A cylinder raises an overhead arm by pushing forward along it on a 25 mm pin, and a pair of these parts ties that pin to the arm's upper link. From the link's rear pivot, the pin lies 932 mm forward and 254 mm down; the link is a steel channel, open below, whose inner side faces are 101.2 mm apart and end 47.5 mm down, and a second link 79.4 mm wide must pass between the pair. The cylinder gives up to 9.8 kN, shared by the two; at the top of the lift a folded forearm swings in from the front until its lower rear corner is 925 mm forward and 220 mm down, and 120 parts are wanted yearly.

Each plate is a cantilever: 4.9 kN at the pin, almost parallel to the link, bends it in its own plane. A flat laser-cut plate of 6.35 mm S355 suits that, and it welds straight on to the channel's inner face. The pair then stands 88.5 mm apart, 4.5 mm clear of the second link on each side.

The front edge is cut back to a throat above the eye, where the forearm's corner comes in. About 35 mm of width is left there. From the throat the plate widens upward, to 87 mm at the channel's edge, as the bending grows. The highest stress is just above the throat: 4.9 kN x 49 mm on a 39 x 6.35 mm section, about 150 MPa.

The eye has a 23 mm radius, which leaves 10.5 mm round the pin. Its hole is reamed in line with its partner's after welding, and a 0.5 mm lead-in helps the pin enter.

CAD program (CadQuery, mm):

```python
"""Cylinder bracket."""

import cadquery as cq

T6 = 6.35
PIN_D = 25
PIN_LEAD = 26
ROD_PIN = (932, -254)
BRACKET_EYE, BRACKET_THROAT = 23, (920, -222, 12)  # the folded forearm swings into the throat when it squeezes its buffer at the top of the lift
BRACKET = [(888, 38, 6), (992, 38, 6), (958, -130, 100), BRACKET_THROAT, (ROD_PIN[0] + 10, ROD_PIN[1] + 20), (ROD_PIN[0] - 18, ROD_PIN[1] - 14), (888, -236, 40)]


def outline(points, thick):
    """A polygonal plate; a third number rounds that corner."""
    shape = cq.Workplane("XY").polyline([p[:2] for p in points]).close().extrude(thick)
    for x, y, radius in (p for p in points if len(p) == 3):
        shape = shape.edges(cq.selectors.NearestToPointSelector((x, y, thick / 2))).fillet(radius)
    return shape


def pin_holes(plate, places, thick):
    """Reamed in line, each with a lead-in on the side that the pin comes from."""
    return (
        plate.faces(">Z")
        .workplane(origin=(0, 0, thick))
        .pushPoints(places)
        .cskHole(PIN_D, PIN_LEAD, 90)
    )


eye = cq.Workplane("XY").pushPoints([ROD_PIN]).circle(BRACKET_EYE).extrude(T6)
plate = outline(BRACKET, T6).union(eye)
result = pin_holes(plate, [ROD_PIN], T6)
```
